Elbow of a light robot arm: design the plate that the elbow gear turns. Datum is the gear's axis and your face toward the gear. Its output offers a 38 mm boss, 3 mm proud, and six M5 threads on a 27 mm circle, one of them at right angles to the line to the next plate. That next plate stands square to yours, 64 mm wide, near face 23.5 mm from the axis; 4 mm behind datum it has M4 holes at ±19 mm and 3 mm dowel holes at ±7. Tie plates 4 mm thick lie on both flanks, 32 mm out, flush with datum and reaching 4.5 mm past the axis; they have M4 holes 4.5 and 16.5 mm from the axis toward the next plate, also 4 mm behind datum. Behind you a 79 mm flange turns on an axis 51.5 mm from datum. An optical switch 36 mm from the gear's axis needs an edge to pass it. Peak torque is 46 N m. Two are needed a year.

The turning flange comes to 51.5 − 39.5 = 12 mm behind the gear's face. An 8 mm plate leaves 4 mm of air and is still thick enough for M4 threads in its edges.

The plate is 64 mm wide, in line with its neighbour and the ties. Its head is round, with a radius of 32 mm, and stays inside the switch's 36 mm circle. The square foot's corners reach 39.7 mm, but the ties and the next plate cover their edges. What first passes the switch and marks home is the end of a tie, up to 34° before the plate's own flank would. The tie's outer face lies on the switch's circle, so only about half the beam meets it: set home on the assembled joint, not from this plate's outline.

A recess 1.5 mm deep centres it on the boss, and six 5.5 mm holes take the M5 screws, 570 N each at 46 N m. Their heads stand in the 4 mm of air: button heads, 2.75 mm high, leave 1.2 mm to the turning flange, but 5 mm cap heads would hit it, so only button heads may be used. In the foot, two M4 threads 38 mm apart see 1.2 kN, which the flank ties share. Two reamed seats hold dowels that set the next plate square.

It is milled from 6061-T6 plate, which is light at the elbow, and its edges are drilled and tapped in a jig.

CAD program (CadQuery, mm):

```python
"""Forearm base."""

import cadquery as cq

PITCH = {2: 0.4, 2.5: 0.45, 3: 0.5, 4: 0.7, 5: 0.8, 6: 1, 8: 1.25, 10: 1.5, 6.35: 1.27}
TAP_DRILL = {2: 1.6, 2.5: 2.05, 3: 2.5, 4: 3.3, 5: 4.2, 6: 5, 8: 6.8, 10: 8.5, 6.35: 5.1}
CLEAR = {2: 2.4, 2.5: 2.9, 3: 3.4, 4: 4.5, 5: 5.5, 6: 6.6, 8: 9, 10: 11}
PRESS = 0.02
DOWEL_D, LONG_DOWEL = 3, 10  # ISO 2338
DOWEL_TIGHT = DOWEL_D - PRESS
GEAR_LENGTH, GEAR_BOSS = 37, 38
BOLT_COUNT, BOLT_M, BOLT_CIRCLE = 6, 5, 27
RECESS = 1.5
THIN = 8
J5_FACE = 12
GUSSET_HOLES = (15, 27)
GUSSET_T, GUSSET_SCREW, GUSSET_M = 4, 10, 4
RADIUS = 32
BASE = GEAR_LENGTH - J5_FACE - RECESS
ROW, ROW_M = (-19, 19), 4
DOWEL = 7
END_GRIP = {4: 6, 5: 10}  # thread that a screw in the foot engages, by its size
SIDES = (-1, 1)


def drilled(part, face, points, d, depth):
    """Holes that go into a face, against its workplane's normal."""
    return part.copyWorkplane(face).pushPoints(points).hole(d, depth)


def tapped(part, face, points, m, grip):
    """Blind threads for screws that engage by grip, with room for the tap's lead."""
    thread = round(grip + 1.7 * PITCH[m], 1)
    part = drilled(part, face, points, m, thread)
    return drilled(part, face, points, TAP_DRILL[m], round(thread + 1.7 * PITCH[m], 1))


def reamed(part, face, points, d, depth):
    """Blind seats for pins, with room under their ends."""
    return drilled(part, face, points, d, depth + 1)


def leg(radius, foot, t):
    """A plate with a round head and a square foot."""
    return (
        cq.Workplane("XY")
        .moveTo(-radius, 0)
        .lineTo(-radius, -foot)
        .lineTo(radius, -foot)
        .lineTo(radius, 0)
        .threePointArc((0, radius), (-radius, 0))
        .close()
        .extrude(-t)
    )


def gusset_holes(part, corner):
    points = [(corner + h, 0) for h in GUSSET_HOLES]
    for side in SIDES:
        edge = cq.Workplane(
            cq.Plane(origin=(side * RADIUS, 0, -THIN / 2), xDir=(0, 1, 0), normal=(side, 0, 0))
        )
        part = tapped(part, edge, points, GUSSET_M, GUSSET_SCREW - GUSSET_T)
    return part


def base_plate():
    part = leg(RADIUS, BASE, THIN)
    foot = cq.Workplane("XZ", origin=(0, -BASE, -THIN / 2))
    part = tapped(part, foot, [(x, 0) for x in ROW], ROW_M, END_GRIP[ROW_M])
    part = reamed(part, foot, [(side * DOWEL, 0) for side in SIDES], DOWEL_TIGHT, LONG_DOWEL / 2)
    return gusset_holes(part, -BASE - THIN)


def output_seat(part, t):
    top = cq.Workplane("XY")
    part = drilled(part, top, [(0, 0)], GEAR_BOSS, RECESS)
    part = part.faces(">Z").edges("%CIRCLE").edges(cq.selectors.RadiusNthSelector(0)).chamfer(0.3)
    return (
        part.copyWorkplane(top)
        .polarArray(BOLT_CIRCLE / 2, 0, 360, BOLT_COUNT)
        .hole(CLEAR[BOLT_M], t)
    )


base = base_plate()
base = output_seat(base, THIN)

result = base
```
